Two thin plastic body shells, front and rear, meet edge to edge at the waist of an indoor robot. Between their fixings the edges can spring apart, so that one stands proud of the other. We need something at each side of the waist to keep them flush: two a robot, 120 a year.

Take the joint plane as datum. Each shell stops 0.2 short of it. The walls are 3 thick. Their outside radius is about 117 at a height of 560 and 113 at 600, struck from a centre 5 beyond the joint. The front shell is fitted first; the rear one is swung on and off for service, so nothing may tie it there.

A hand may press 30 N on the rear shell's edge. Cables run inside, so stay within 15 of the wall and between heights 550 and 610. Nothing may show outside.

A strip behind the joint keeps the rear edge from sinking below the front one, without tying them. It is glued to the front shell, and the rear shell's edge simply closes over the free half.

Alone, it works one way only: nothing stops the rear edge from springing outward and standing proud. So there are two strips a side: the lower, from 551 to 579, glued to the front shell, and the upper, from 581 to 609, glued to the rear shell and reaching behind the front one. The rear shell rises as it swings off, so the upper strip comes away clear of the lower. That makes four strips a robot, 240 a year.

Each strip is 28 high and reaches 18 to each side of the joint. That gives 18 x 28 mm of glue area and the same length of overlap. It is 2.5 thick. With 30 N at the tip of the free half, the bending stress is 30 x 18/(28 x 2.5²/6) = 19 MPa, which PA12 still takes.

Both halves follow the inside of their own shell with a gap of 0.15, for the glue on one side and for free movement on the other. The wall curves and tapers here, so a flat strip would touch only in places. Powder printing gives the double curve directly, without a tool, and the same piece fits left and right when turned round. It is drawn in the lower place. It fits the upper one too, 30 higher and 2° more upright, because the waist's profile is a single arc there. Only the girth is smaller: from the joint to the strip's tip the wall curves in by 2.31 instead of 2.25, which leaves a gap of 0.1 at the tips.

CAD program (build123d, mm):

```python
"""Waist tab."""

import functools
import math
from build123d import *

def cos(a):
    return math.cos(math.radians(a))


def tan(a):
    return math.tan(math.radians(a))


Z = Vector(0, 0, 1)
SHELL = 3
GLUE = 0.15
SHELL_SHIFT = 5
DRUM_R = 251
BELLY_R, BELLY_Z, BELLY_LOW, BELLY_HIGH = 203, 352, 20, 31.5
DRESS = [(40, 8, 0), (227, 18, 0), (DRUM_R, 38, 26), (DRUM_R, 270, 30), (BELLY_R + 61 * tan(BELLY_LOW), BELLY_Z - 61, 20),
         (BELLY_R, BELLY_Z, BELLY_R * cos((BELLY_HIGH - BELLY_LOW) / 2) / cos((BELLY_HIGH + BELLY_LOW) / 2)),
         (BELLY_R - 118 * tan(BELLY_HIGH), BELLY_Z + 118, 220), (107, 615, 800), (119, 780, 0)]  # radius, height, fillet
FLANGE_T = 2.5
WAIST_TAB = (18, 28)  # reach to each side of the joint, and height
WAIST_TAB_Z = 551  # the lower tab's foot; the upper tab is the same piece, 30 higher
CUT, KEEP = Mode.SUBTRACT, Mode.INTERSECT


def block(x, y, z, mode=Mode.ADD):
    """A box between two values on each axis."""
    with Locations((min(x), min(y), min(z))):
        Box(abs(x[1] - x[0]), abs(y[1] - y[0]), abs(z[1] - z[0]), align=Align.MIN, mode=mode)


def outline(corners):
    """A closed outline through corners (u, v) or (u, v, fillet radius)."""
    with BuildSketch() as sketch:
        with BuildLine():
            Polyline(*(c[:2] for c in corners), close=True)
        make_face()
        for corner in corners:
            if len(corner) > 2 and corner[2]:
                fillet(sketch.vertices().sort_by_distance((*corner[:2], 0))[0], corner[2])
    return sketch.sketch


def spun(corners, mode=Mode.ADD):
    """A body of revolution about Z from its corners (radius, height)."""
    revolve(Plane.XZ * outline(corners), Axis.Z, mode=mode)


def inset(corners, wall):
    """A half outline (radius, height, fillet), moved inward by wall and closed on the axis."""
    points = [Vector(0, corners[0][1]), *(Vector(c[:2]) for c in corners), Vector(0, corners[-1][1])]
    ways = [(b - a).normalized() for a, b in zip(points, points[1:])]
    moved = [(p + Z.cross(a + b) * (wall / (1 + a.dot(b))), c[2] and c[2] - math.copysign(wall, a.cross(b).Z)) for p, a, b, c in zip(points[1:], ways, ways[1:], corners)]
    return [(0, corners[0][1] + wall), *((p.X, p.Y, r) for p, r in moved), (0, corners[-1][1] - wall)]


@functools.cache
def dress(wall):
    with BuildPart() as body:
        spun(inset(DRESS, wall))
    return Pos(0, SHELL_SHIFT) * Rot(0, 0, 90) * body.part


def lap_strip(body, x, y, z):
    """A strip that lies against the inside of both shells, across their seam."""
    with BuildPart() as strip:
        block(x, (-y, 0), z)
        add(body(SHELL + GLUE), mode=KEEP)
        add(body(SHELL + GLUE + FLANGE_T), mode=CUT)
        mirror(about=Plane.XZ)
    return strip.part


z = WAIST_TAB_Z

result = lap_strip(dress, (50, 300), WAIST_TAB[0], (z, z + WAIST_TAB[1]))
```
